Each arm of a crash-prone quadcopter ends in a motor, and this piece shields that end from concrete. From the motor's axis, the arm's tip is 28.4 mm wide, tapers to 9 mm at 20 mm outboard and is 7 mm thick, with its underside 4.65 mm above the floor. Four M3 screws on a 16 mm circle, at 45° to the arm, come up from below with heads 5.5 mm across and 3 mm high that must bear on the arm itself. On the motor's axis the arm has a 7 mm hole, through which a key reaches the screw under the motor's shaft from below. On top stands a motor foot 23 mm across, and above it a spinning bell 28.4 mm across starts 4.5 mm over the arm. The piece must go on before the motor and stay on without screws of its own; 1,600 a year.

A shoe that slides over the tip needs no fastener: the motor screws' heads stand in holes in its sole and lock it. The holes are 5.7 mm across, so the heads pass through and clamp the arm, not soft plastic. The two inner holes open to the mouth, since only 0.5 mm would be left there.

TPU takes blows and springs back. At 1,600 a year it is injection moulded, with a slide for the arm's pocket, which widens toward the mouth so that the slide draws.

The toe stands about 4 mm beyond the arm and 10 mm beyond the bell, so it meets a wall before they do. The sole is 4.6 mm thick, just filling the height above the floor, and thins toward the mouth. A 1.6 mm rim laps over the arm's edge and stays 2.9 mm below the bell. A hollow under the toe keeps the section from getting thick.

The part in CadQuery (millimetres):

```python
"""Motor guard. A shoe that slides over the arm's tip; the motor screws' heads stand in its sole and keep it there. z = 0 is the arm's underside."""

import math
import cadquery as cq

DRAFT, FIT_DRAFT = 1.0, 0.6
MOTOR_X, MOTOR_Y = 68.5, 86.0
POST_X, POST_Y = 32.5, 22.0  # the standoffs stand on the arms' centre lines
ARM_T = 7.0
ARM_ANGLE = math.degrees(math.atan2(MOTOR_Y - POST_Y, MOTOR_X - POST_X))
ARM_SIN, ARM_COS = math.sin(math.radians(ARM_ANGLE)), math.cos(math.radians(ARM_ANGLE))
ARM_HALF = 6.0
ARM_ROOT = (MOTOR_Y - 0.1) / ARM_SIN  # left and right roots butt on the centre line
PAD_HALF, PAD_TIP, PAD_TIP_HALF = 14.2, 20.0, 4.5
ARM_OUTLINE = [(-ARM_ROOT, 0, 1), (-ARM_ROOT + ARM_HALF * ARM_COS / ARM_SIN, ARM_HALF, 1), (-17, ARM_HALF, 8), (-6, PAD_HALF, 3), (0, PAD_HALF, 3), (PAD_TIP, PAD_TIP_HALF, 2)]
ARM_SHAFT_HOLE = 7.0
GUARD_FLOOR, GUARD_RIM, GUARD_PLAY, GUARD_CHAMFER = 4.6, 1.6, 0.1, 0.8
GUARD_HEAD_D = 5.7  # the motor screws' heads pass through the sole and bear on the arm
GUARD_MOUTH, GUARD_TOE_X, GUARD_HEEL = -9.0, 8.0, 2.4  # the sole is flat beyond the toe, and thins to the heel at the mouth
GUARD_OUTLINE = [(GUARD_MOUTH, 16, 0), (0, 17.5, 3), (24.2, 7.2, 3.5)]
GUARD_RELIEF, GUARD_RELIEF_SPAN = 1.4, (0.15, 0.7)  # depth under the rim, and from where to where along each flank
GUARD_OPENING = [(GUARD_MOUTH - 1, 12.4, 0), (1.5, 12.7, 2), (16.5, 4.8, 1.5)]
GUARD_TAB, GUARD_TAB_DROP = [(13, 3.4), (17, 1.6), (17, 8), (13, 8)], 0.7  # in each corner of the rim's opening
MOTOR_BOLT_CIRCLE = 16.0  # the standard 16 mm M3 motor foot
SIDES = (-1, 1)


def both_sides(half):
    """A whole outline from the corners on its +y side."""
    return half + [(x, -y, *rest) for x, y, *rest in reversed(half) if y]


def outline(corners):
    """A sketch through corners (x, y, radius)."""
    sketch = cq.Sketch().polygon([(x, y) for x, y, _ in corners + corners[:1]])
    for x, y, radius in corners:
        if radius:
            sketch = sketch.vertices(cq.selectors.NearestToPointSelector((x, y, 0))).fillet(radius).reset()
    return sketch


def polar(radius, angle):
    return radius * math.cos(math.radians(angle)), radius * math.sin(math.radians(angle))


def lean(length, angle):
    """How far a drafted wall leans over that length."""
    return length * math.tan(math.radians(angle))


def guard_pocket():
    """The room for the arm's tip, which widens toward the mouth."""
    mouth, tip = GUARD_MOUTH - 1, PAD_TIP + 1
    plan = outline(both_sides([(mouth, PAD_HALF + lean(-mouth, DRAFT), 0)] + ARM_OUTLINE[-2:]))
    flare_out = lean(tip - mouth, FIT_DRAFT)
    side_view = (
        cq.Workplane("XZ")
        .polyline([(mouth, -flare_out), (tip, 0), (tip, ARM_T), (mouth, ARM_T + flare_out)])
        .close()
        .extrude(2 * PAD_HALF, both=True)
    )
    return (
        cq.Workplane("XY")
        .add(plan.wires().val())
        .toPending()
        .offset2D(GUARD_PLAY)
        .extrude(2 * ARM_T, both=True)
        .intersect(side_view)
    )


def level(z):
    return cq.Workplane("XY", origin=(0, 0, z))


def is_spline_edge(edge):
    """Whether the drafted wall under this edge of the plan is a spline surface."""
    y = edge.Center().y
    return y < -1 or (y > 1 and edge.geomType() == "LINE")


# the drafted body, and the upright rim on it
plan = outline(both_sides(GUARD_OUTLINE)).wires().val()
sole = plan.offset2D(-lean(ARM_T + GUARD_FLOOR, DRAFT), "intersection")[0]
rim_plan = plan.moved(cq.Location((0, 0, ARM_T)))
body_plan = cq.Wire.assembleEdges(
    [edge.transformGeometry(cq.Matrix()) if is_spline_edge(edge) else edge for edge in rim_plan.Edges()]
)
body = cq.Solid.makeLoft([body_plan, sole.moved(cq.Location((0, 0, -GUARD_FLOOR)))])
rim = level(ARM_T).add(rim_plan).toPending().extrude(GUARD_RIM)
guard = cq.Workplane(obj=body).union(rim)
guard = guard.newObject(guard.edges(">Z").vals() + guard.edges("<Z").vals()).chamfer(GUARD_CHAMFER)
guard = guard.cut(guard_pocket())

# the rim's opening, with its tabs
opening = outline(both_sides(GUARD_OPENING))
guard = guard.cut(level(ARM_T + GUARD_RIM).placeSketch(opening).extrude(-GUARD_TAB_DROP))
rim_opening = level(ARM_T).placeSketch(opening).extrude(GUARD_RIM)
for side in SIDES:
    tab = outline([(x, side * y, 1) for x, y in GUARD_TAB])
    rim_opening = rim_opening.cut(level(ARM_T).placeSketch(tab).extrude(GUARD_RIM))
guard = guard.cut(rim_opening)

# the flanks' reliefs
(x0, y0, _), (x1, y1, _) = GUARD_OUTLINE[1:]
start, end = GUARD_RELIEF_SPAN
middle = (start + end) / 2
relief_length = (end - start) * math.hypot(x1 - x0, y1 - y0) + 2 * GUARD_RELIEF
flank_angle = math.degrees(math.atan2(y1 - y0, x1 - x0))
for side in SIDES:
    guard = guard.cut(
        level(-GUARD_FLOOR)
        .pushPoints([(x0 + middle * (x1 - x0), side * (y0 + middle * (y1 - y0)))])
        .slot2D(relief_length, 2 * GUARD_RELIEF, side * flank_angle)
        .extrude(GUARD_FLOOR + ARM_T, taper=DRAFT)
    )

# the sole's slope to the heel
guard = guard.cut(
    cq.Workplane("XZ")
    .polyline([(GUARD_MOUTH, -GUARD_FLOOR), (GUARD_TOE_X, -GUARD_FLOOR), (GUARD_MOUTH, -GUARD_HEEL)])
    .close()
    .extrude(2 * PAD_HALF, both=True)
)

outer_holes = [polar(MOTOR_BOLT_CIRCLE / 2, side * 45) for side in SIDES]
inner_holes = [polar(MOTOR_BOLT_CIRCLE / 2, side * 135) for side in SIDES]
guard = guard.cut(
    cq.Workplane("XY")
    .circle(ARM_SHAFT_HOLE / 2)
    .pushPoints(outer_holes)
    .circle(GUARD_HEAD_D / 2)
    .pushPoints([(x - GUARD_HEAD_D / 2, y) for x, y in inner_holes])  # the inner two holes open to the mouth
    .slot2D(2 * GUARD_HEAD_D, GUARD_HEAD_D)
    .extrude(-GUARD_FLOOR, taper=-DRAFT)
)

result = guard
```
